Behind a robot's chest, two loudspeakers and their amplifier need a common mount, which also holds the lower edge of the chest shells.

Datum: the centre plane, the front face of two uprights, and the top of the support pins in them.

- Uprights: centres at x ±35 mm, slots with M5 nuts.
- Loudspeakers: 66 mm square, 33 mm deep, 61 mm cut-out, holes 53 mm apart for 2.9 mm tapping screws. They face sound slots centred at x ±37, 78 mm up.
- Amplifier: 84 x 44 x 22 mm, two M4 threads 70 mm apart underneath.
- Chest screws: M4 from each side, seats at x ±102, 20 mm ahead, 11 mm up.
- Room: 142 mm ahead, 113 mm up.
- Weight carried: 0.4 kg, plus the shells.
- Five a year.

One folded sheet can do all three jobs. The shelf is 2 mm aluminium with four bends: the front folds up as a baffle for the loudspeakers, the rear folds down against the uprights, and two short side flanges fold down for the chest screws.

The flanges are 28 mm deep. The rear one stands on the pins, which set the height before its two M5 screws are tightened.

The baffle lies 131 mm ahead of the uprights and leaves 11 mm to the shell. It is 148 mm wide and 78 mm high, just enough for two 66 mm frames side by side, centred 70 mm above the pins. That puts the cones behind the sound slots. The amplifier sits behind the magnets on short leads.

The outer faces of the side flanges are 204 mm apart. Clinch nuts in them give the chest screws steel threads, which 2 mm aluminium can't.

The model, in FreeCAD:

```python
"""Speaker shelf. Its top lies on z = 0; the front is folded up as the loudspeakers' baffle.
The uprights' front face lies on y = 35, the top of the pins on z = -28, and ahead is -y."""

import math
import FreeCAD as App
import Part
from FreeCAD import Vector

CLEAR = {3: 3.4, 4: 4.5, 5: 5.5, 6: 6.6, 8: 9}  # clearance holes, ISO 273
CLINCH_HOLE = {3: 4.2, 4: 5.4}  # for self-clinching nuts and standoffs
SHEET_T = 2
MAST_X = 35
MAST_Y = 50
PROFILE = 30
FLANGE_H = 28
FLANGE_SCREW = 17
SPEAKER_SHELF_TOP, SPEAKER_SHELF_HALF, BAFFLE_Y, BAFFLE_HALF, SPEAKER_X, SPEAKER_Z = 626, 102, -96, 74, 37, 668
CHEST_SCREW_Y, AMPLIFIER_Y, AMPLIFIER_HOLES = 15, -25, 70
MAST_FRONT = MAST_Y - PROFILE / 2
SPEAKER_CUT, SPEAKER_PITCH, SPEAKER_PILOT = 61, 53, 2.3


def both(points):
    """Points on the left side, then their mirror images."""
    return [(side * x, *rest) for side in (1, -1) for x, *rest in points]


def grid(across, along):
    return [(x * across / 2, y * along / 2) for x in (-1, 1) for y in (-1, 1)]


SPEAKER_SCREWS = [(x + u, SPEAKER_Z + v) for x in (SPEAKER_X, -SPEAKER_X) for u, v in grid(SPEAKER_PITCH, SPEAKER_PITCH)]


def strip(points, thick, width):
    """A bent sheet about its middle line, with an inner radius of one thickness, extruded by the vector width."""
    line = [Vector(*p) for p in points]
    normal = Vector(width).normalize()
    ways = [(b - a).normalize() for a, b in zip(line, line[1:])]
    lefts = [normal.cross(w) * (thick / 2) for w in ways]
    steps = [lefts[0], *((a + b) * (1 / (1 + u.dot(v))) for a, b, u, v in zip(lefts, lefts[1:], ways, ways[1:])), lefts[-1]]
    section = [p - s for p, s in zip(line, steps)] + [p + s for p, s in zip(line, steps)][::-1]
    sheet = Part.Face(Part.makePolygon(section + section[:1])).extrude(width)
    for corner, step, a, b in zip(line[1:], steps[1:], ways, ways[1:]):
        inward = step * math.copysign(1, a.cross(b).dot(normal))
        for place, radius in ((corner + inward, thick), (corner - inward, 2 * thick)):
            middle = place + width * 0.5
            edge = min(sheet.Edges, key=lambda e: (e.CenterOfMass - middle).Length)
            sheet = sheet.makeFillet(radius, [edge])
    return sheet


def holes(places, d, depth):
    """Cylinders for round holes, from their places along the vector depth."""
    return [Part.makeCylinder(d / 2, depth.Length, Vector(*p), depth) for p in places]


t, up = SHEET_T, SPEAKER_Z - SPEAKER_SHELF_TOP
x, y = SPEAKER_SHELF_HALF - t / 2, MAST_FRONT - t / 2
w = x - 2.5 * t

baffle = strip(
    [(-BAFFLE_HALF, BAFFLE_Y + t / 2, up + 36), (-BAFFLE_HALF, BAFFLE_Y + t / 2, -t / 2), (-BAFFLE_HALF, CHEST_SCREW_Y, -t / 2)],
    t, Vector(2 * BAFFLE_HALF, 0, 0))
sides = strip([(-x, 0, -FLANGE_H), (-x, 0, -t / 2), (x, 0, -t / 2), (x, 0, -FLANGE_H)], t, Vector(0, y - 2.5 * t, 0))
back = strip([(-w, CHEST_SCREW_Y, -t / 2), (-w, y, -t / 2), (-w, y, -FLANGE_H)], t, Vector(2 * w, 0, 0))
shelf = baffle.multiFuse([sides, back]).removeSplitter()

cuts = holes(both([(AMPLIFIER_HOLES / 2, AMPLIFIER_Y, 0)]), CLEAR[4], Vector(0, 0, -t))
cuts += holes(both([(MAST_X, 0, -FLANGE_SCREW)]), CLEAR[5], Vector(0, MAST_FRONT, 0))
cuts += holes([(-SPEAKER_SHELF_HALF, CHEST_SCREW_Y, -FLANGE_SCREW)], CLINCH_HOLE[4], Vector(2 * SPEAKER_SHELF_HALF, 0, 0))
cuts += holes(both([(SPEAKER_X, 0, up)]), SPEAKER_CUT, Vector(0, BAFFLE_Y, 0))
cuts += holes([(u, 0, z - SPEAKER_SHELF_TOP) for u, z in SPEAKER_SCREWS], SPEAKER_PILOT, Vector(0, BAFFLE_Y, 0))  # pilots for screws of 2.9

result = shelf.cut(cuts).removeSplitter()
Part.show(result)
```
